Loaded pallets of 745 kg roll out of a laser cutter's bed on six flanged wheels, and this piece is the running surface for one side at one level, fixed to the vertical face of a frame beam. From that face, the 60 mm wheels tread between 29 and 51 mm out, with their flanges beyond 51 mm, and each may bring 1.83 kN. Lengthwise from the end of the bed's own running surface, a ledge 25 mm wide, lying against the line of the beam's face with its top 15 mm below the running surface, supports the first 40 mm; the beam starts at 260 mm, the last wheel stops at 2510 mm and a chain guard begins at 2902 mm, in a dusty shop that needs 800 pieces a year.

The wheels need a straight edge and a flat top, and nothing else. Bright S235 flat bar has both as delivered, so the piece is only sawn to length and welded on.

- **Width 50 mm:** this carries nearly the whole tread and leaves 1 mm to the flange, which then guides the pallet.
- **Thickness 15 mm:** it fills the height over the ledge. The hardest place is the free bridge of 220 mm between ledge and beam: 1830 × 220 / 4 over a section modulus of 1875 mm³ gives 54 MPa, well inside S235.
- **Length 2899.5 mm:** it starts 0.5 mm after the joint, so the two surfaces never press end to end, and stops 2 mm before the chain guard.

It has no holes. A screw head in the tread would be a bump, and the beam gives a long edge to weld.

The model, in FreeCAD:

```python
"""Exchange track.

y counts from the end of the bed's own running surface, x and z from the middle of the bar's section:
the running surface is at z = 7.5, and the beam's face is 25 to one side.
"""

import FreeCAD as App
import Part
from FreeCAD import Vector

TRACK = (50, 15)
TRACK_Y = (400, 4200, 7100)

part = Part.makeBox(
    TRACK[0],
    TRACK_Y[2] - TRACK_Y[1] - 0.5,
    TRACK[1],
    Vector(-TRACK[0] / 2, 0.5, -TRACK[1] / 2),
)

result = part
Part.show(result)
```
